This is the tyre of a light indoor robot that runs on smooth floors and foam mats. Measure from the wheel's inner side face.

The rigid rim is 15 mm wide and 54 mm in diameter. Between 2.8 and 12.2 mm it carries a raised band, up to 55.6 mm in diameter. The axle should sit within 1 mm of 32.5 mm above the floor. The tyre may not stand out past either side of the rim, because the robot's wall and screw heads are close by.

Each wheel carries up to 3 N and pushes with 2.5 N at most, in both directions. Pupils fit the tyre by hand and may take it off again, so glue is out. Yearly need: 6,000.

Grip and hand fitting both point to soft rubber, so I press it in natural rubber, 65 mm in diameter and 15 mm wide. Stretching it over the rim lifts the tread by no more than the beads' 0.75 mm.

Two beads, each 2.7 mm wide, sit on the rim either side of its band. Their bore is 52.5 mm, a stretch of 2.9% on the 54 mm rim, and their outer corners are chamfered. Between them the tyre is hollow for 9.6 mm, which leaves the band's foot 0.1 mm on each side.

The hollow needs a loose core in the tool. To peel the tyre off, one bead must stretch from 52.5 to the core's 59.6 mm, or 14%, which rubber allows.

The crown is 2.7 mm thick and the deepest tread cut 0.9 mm, so 1.8 mm remains. Each shoulder has 28 cross grooves, and the two rows are staggered. The two outer ring grooves have their outer flank sloped at 30 degrees, so the blocks slip out from under the mould's ribs as the plates draw off sideways. On the middle ring groove, 0.7 mm deep, square flanks would catch on its rib. Both of them slope outward at 30 degrees too, from 0.6 mm apart at the groove's floor to 1.4 mm at the tread, which keeps the groove 0.6 mm clear of the sipes' ends.

The model, in FreeCAD:

```python
"""Tyre."""

import math
import FreeCAD as App
import Part
from FreeCAD import Vector

TYRE_D = 65
TYRE_W = 15
RIM_D = 54
ROOT_R = 0.8
TYRE_STRETCH, TYRE_WALL = 1.5, 2.7  # the beads' bore is so much under the rim
BLOCKS, TREAD_DEPTH, SHOULDER = 28, 0.9, 1.6
GROOVE_W, BLOCK_L, SIPE_L, POCKET_W, POCKET_L, RING_GROOVE_W = 1.4, 4.4, 1.8, 2.8, 3, 0.7
BLOCK_CORNER, SIPE_LEAN, RING_FLANK = 1.1, 0.4, 30

X, Z = Vector(1, 0, 0), Vector(0, 0, 1)


def line(*points):
    """Polyline through points (r, z) of the section."""
    return Part.makePolygon([Vector(r, 0, z) for r, z in points])


def corner(r, z, dr, dz):
    """Arc that rounds the section's corner (r, z), from (r + dr, z) to (r, z + dz)."""
    k = 1 - math.sqrt(0.5)
    return Part.Arc(Vector(r + dr, 0, z), Vector(r + k * dr, 0, z + k * dz), Vector(r, 0, z + dz)).toShape()


def turn(wire):
    """Solid of revolution about Z."""
    return Part.Face(wire).revolve(Vector(0, 0, 0), Z, 360)


top, bore, middle = TYRE_D / 2, (RIM_D - TYRE_STRETCH) / 2, TYRE_W / 2
floor = top - TREAD_DEPTH
ring_floor = floor + 0.2
roof, bevel = top - TYRE_WALL, TYRE_STRETCH / 2

# hollow between its beads
section = Part.Wire([
    line((roof - ROOT_R, TYRE_WALL), (bore, TYRE_WALL), (bore, bevel), (bore + bevel, 0), (top - SHOULDER, 0)),
    corner(top, 0, -SHOULDER, SHOULDER),
    line((top, SHOULDER), (top, TYRE_W - SHOULDER)),
    corner(top, TYRE_W, -SHOULDER, -SHOULDER),
    line((top - SHOULDER, TYRE_W), (bore + bevel, TYRE_W), (bore, TYRE_W - bevel),
         (bore, TYRE_W - TYRE_WALL), (roof - ROOT_R, TYRE_W - TYRE_WALL)),
    corner(roof, TYRE_W - TYRE_WALL, -ROOT_R, -ROOT_R),
    line((roof, TYRE_W - TYRE_WALL - ROOT_R), (roof, TYRE_WALL + ROOT_R)),
    corner(roof, TYRE_WALL, -ROOT_R, ROOT_R),
])
tyre = turn(section)

# The two rows of blocks are staggered
half_pitch = 180 / BLOCKS
rows = (App.Placement(),
        App.Placement(Vector(0, 0, TYRE_W), App.Rotation(X, 180) * App.Rotation(Z, half_pitch)))

# The middle ring groove is GROOVE_W wide at the tread; both its flanks slope, as a plate draws off to each side
foot, mouth = [GROOVE_W / 2 + (r - top) * math.tan(math.radians(RING_FLANK)) for r in (ring_floor, top + 1)]
middle_ring = turn(line((ring_floor, middle - foot), (top + 1, middle - mouth), (top + 1, middle + mouth),
                        (ring_floor, middle + foot), (ring_floor, middle - foot)))
# A ring groove on each side; its outer flank slopes, so that the blocks slip out from under the mould's rib
ring = turn(line((ring_floor, BLOCK_L), (top + 1, BLOCK_L - (top + 1 - ring_floor) * math.tan(math.radians(RING_FLANK))),
                 (top + 1, BLOCK_L + RING_GROOVE_W), (ring_floor, BLOCK_L + RING_GROOVE_W), (ring_floor, BLOCK_L)))
tyre = tyre.cut([middle_ring] + [ring.transformed(row.toMatrix()) for row in rows])

# Each shoulder: U-shaped blocks, parted by grooves that run out as sipes
half, flare, end = GROOVE_W / 2, GROOVE_W / 2 + BLOCK_CORNER, BLOCK_L + RING_GROOVE_W / 2
outline = [(-half, 0), (half, 0), (half, end - BLOCK_CORNER), (flare, end), (half, end), (half + SIPE_LEAN, BLOCK_L + SIPE_L),
           (SIPE_LEAN, BLOCK_L + SIPE_L), (-half, end), (-flare, end), (-half, end - BLOCK_CORNER), (-half, 0)]
groove = Part.Face(Part.makePolygon([Vector(floor, y, z) for y, z in outline])).extrude(Vector(2, 0, 0))
pocket = Part.makeBox(2, POCKET_W, 2 * POCKET_L, Vector(floor, -POCKET_W / 2, -POCKET_L))
pocket = pocket.makeFillet(0.5, [e for e in pocket.Edges if e.BoundBox.XLength > 1])

cuts = []
for row in rows:
    for k in range(2 * BLOCKS):
        place = row * App.Placement(Vector(0, 0, 0), App.Rotation(Z, k * half_pitch))
        cuts.append((pocket if k % 2 else groove).transformed(place.toMatrix()))

result = tyre.cut(cuts).removeSplitter()
Part.show(result)
```
